- Carries a desk robot's 0.25 kg head on its turning sleeve; closes the fire enclosure (IEC 62368-1) there.
- Datum: turning axis, counter z 0; y back; mm.
- Sleeve: flange top z 226, 36 across; spigot 18 × 2, bore 12; three M2.5 threads on 27 diameter, one at the back; 2 mm locating hole at y −13.5.
- Fixed collar: hole radius 33, up to z 229.
- Head: opening radius 32.2, floor's inside below z 237; bosses at (±29, z 247) clamp whatever lies between y −22 and −18, with 2.9 screws.
- End stops at 50°: fixed ribs, tops z 220.5, faces 62° either side of straight back, radius 15 to 32.
- Cables: bundle 5 across on the axis, tied at z 243 with a 2.5 strap.
- Film aerial: 26 × 9, upright, at y 35, z 244.5 to 253.5.
- Loads: 50 N down; 3 N·m against a stop.
- 1,000 a year.

One moulding can be neck, head carrier and end stop, so nothing has to be aligned between them. ABS V0 gives the flame class and the visible white surface.

It is a cup with a 2.4 mm floor on the sleeve's flange. An 18.2 mm bore centres it on the spigot, and a small pin in the locating hole sets its direction. The side is 32 mm in radius at most, leaving 1 mm in the collar. Above, a flange of 41 mm radius overlaps the head's opening.

Two lugs, 4 mm thick, fill the space between the head's bosses and take the 50 N. Under the floor, at the back, a tab spans 12° either side and reaches z 217, so it meets the ribs at 50° with 3.5 mm of overlap. There 3 N·m is 109 N; 7 mm below the tab's 11.7 × 3 mm root it bends it at about 12 MPa.

A post with an eye takes the cable tie on the axis, where the bundle only twists. A thin blade at the back holds the aerial.

The model, in build123d:

```python
"""Neck. The white neck is the head's carrier too."""

import math
from build123d import *

WALL = 2.4
INNER_WALL = 2.2
RIB = 1.4
DRAFT = 0.7
SEAM = 0.1  # play a side, round the spigot and round the locating pin
FAR = 500  # past everything
CLEAR_D = 3.2
TIE_W = 2.5
TIE_T = 1
TIE_POST_T, TIE_BAR, TIE_EYE_W, TIE_EYE_H = 2.2, 2, TIE_W + 1, TIE_T + 1  # bar: the post's rim round its eye
HARNESS_D = 4
SIGNAL_CORE = 1
BUNDLE_D = HARNESS_D + SIGNAL_CORE  # the harness, with the chest microphone's pair on it
NECK_TIE_Z, NECK_POST_X = 243, 16  # the head's tie lies on the yaw axis; its post reaches in over the bore from there
HEAD_SCREWS = [(31, 315, -16, 0), (29, 247, -22, 4)]  # x, z, y of the front boss's tip, lug between the bosses
NECK_R = 32
NECK_Z = 226
NECK_FLANGE_R = 41
NECK_FLANGE_Z = 237.2
NECK_FLANGE_T = 3
AERIAL_Y, AERIAL_Z, AERIAL_W, AERIAL_H = 35, 249, 26, 9  # the radio's aerial, in the back of the head and far from all metal
HOUSING_TOP = 221
STOP_R, STOP_T, STOP_HALF = 27.5, 3, 12  # the neck's stop tab: mean radius, thickness, and half the angle that it spans
SPIGOT_D = 18
FLANGE_PCD = 27
FLANGE_THREAD = 2.5
CLOCK_D = 2
ON = (Align.CENTER, Align.CENTER, Align.MIN)
UP = (0, 0, 1)
DOWN = (0, 0, -1)
BACK = (0, 1, 0)
LEFT = (1, 0, 0)


def sin(a):
    return math.sin(math.radians(a))


def cos(a):
    return math.cos(math.radians(a))


def tan(a):
    return math.tan(math.radians(a))


def slab(x=(-FAR, FAR), y=(-FAR, FAR), z=(-FAR, FAR)):
    return Solid.make_box(x[1] - x[0], y[1] - y[0], z[1] - z[0], Plane((x[0], y[0], z[0])))


def rod(at, way, d, length):
    return Solid.make_cylinder(d / 2, length, Plane(at, z_dir=way))


def pin(at, way, d, length, draft=DRAFT):
    """A boss or core pin: d across at its tip, and widening by its draft along way."""
    return Solid.make_cone(d / 2, d / 2 + length * tan(draft), length, Plane(at, z_dir=way))


def pilot(at, way, d, length):
    """A cored hole for a thread-forming screw; it narrows from its mouth by its draft."""
    return pin(at, way, d, length, -0.55)


def blade(at, way, across, w, t, length, draft=DRAFT):
    """A rib: w (along across) by t at its tip, and thickening by its draft along way."""
    more = length * tan(draft)
    plane = Plane(at, x_dir=across, z_dir=Vector(across).cross(Vector(way)))
    return Solid.make_wedge(w, length, t, -more, -more, w + more, t + more).moved(plane.location * Pos(-w / 2, 0, -t / 2))


def turned(points, seam=90):
    """A solid of revolution about z, from its corners (radius, height)."""
    return Solid.revolve(Face(Wire.make_polygon([(r * cos(seam), r * sin(seam), z) for r, z in points])), 360, Axis.Z)


def pairs(rows):
    """Each row on the left and on the right."""
    return [(side * row[0], *row[1:]) for row in rows for side in (1, -1)]


def flange_holes():
    return [(FLANGE_PCD / 2 * cos(a), FLANGE_PCD / 2 * sin(a)) for a in (90, 210, 330)]


def neck_tie():
    """A cable tie's place: z runs along the bundle toward the head, and x points at the post."""
    return Pos(0, 0, NECK_TIE_Z)


def tie_eye(place, reach=TIE_POST_T):
    """The eye in a tie's post, drawn out by reach toward the front."""
    near = BUNDLE_D / 2 + TIE_BAR
    return slab((near, near + TIE_EYE_H), (-reach, TIE_POST_T), (-TIE_EYE_W / 2, TIE_EYE_W / 2)).moved(place)


def over_spigot():
    """The room between the neck's bore and the arm of its tie post."""
    floor = NECK_Z + WALL
    return pilot((0, 0, floor), UP, SPIGOT_D + 2 * SEAM, NECK_TIE_Z - TIE_EYE_W / 2 - TIE_BAR - floor).rotate(Axis.Z, 90)


floor, top = NECK_Z + WALL, NECK_FLANGE_Z + NECK_FLANGE_T
r = NECK_R - (NECK_FLANGE_Z - NECK_Z) * tan(1)
with BuildPart() as neck:
    add(turned([(SPIGOT_D / 2 + SEAM, NECK_Z + 0.4), (SPIGOT_D / 2 + SEAM + 0.4, NECK_Z), (r, NECK_Z), (NECK_R, NECK_FLANGE_Z), (NECK_FLANGE_R, NECK_FLANGE_Z), (NECK_FLANGE_R, top),
                (NECK_R - INNER_WALL, top), (r - INNER_WALL, floor), (SPIGOT_D / 2 + SEAM, floor)]))
    for x, z, y, t in pairs(HEAD_SCREWS[1:]):  # lugs between the shells' bosses
        add(blade((x, y + t / 2, z + 4), DOWN, LEFT, 9.6, t - 2 * 4 * tan(DRAFT), z + 4 - top))
        add(rod((x, y - 1, z), BACK, CLEAR_D, t + 2), mode=Mode.SUBTRACT)
    with BuildSketch(Plane.XY.offset(NECK_Z)):  # the stop tab, which meets the fixed ribs at 50 degrees
        Polygon(*[(side * y * tan(STOP_HALF), y) for side in (1, -1) for y in (STOP_R - side * STOP_T / 2, STOP_R + side * STOP_T / 2)], align=None)
    extrude(amount=HOUSING_TOP - 4 - NECK_Z, taper=DRAFT)
    add(rod((0, -FLANGE_PCD / 2, NECK_Z), DOWN, CLOCK_D - 2 * SEAM, 2.5))
    add(blade((0, AERIAL_Y + RIB / 2, AERIAL_Z + AERIAL_H / 2 + 1), DOWN, LEFT, AERIAL_W + 2, RIB, AERIAL_Z + AERIAL_H / 2 + 1 - top))  # carries the aerial
    post_top = NECK_TIE_Z + TIE_EYE_W / 2 + TIE_BAR
    add(blade(((NECK_POST_X + BUNDLE_D / 2) / 2, 0, post_top), DOWN, LEFT, NECK_POST_X - BUNDLE_D / 2, TIE_POST_T, post_top - floor) - over_spigot())  # the head's leads are tied to it
    add(tie_eye(neck_tie()), mode=Mode.SUBTRACT)
    with Locations(*[(x, y, NECK_Z) for x, y in flange_holes()]):
        Cylinder(FLANGE_THREAD / 2 + 0.15, WALL, align=ON, mode=Mode.SUBTRACT)

result = neck.part
```
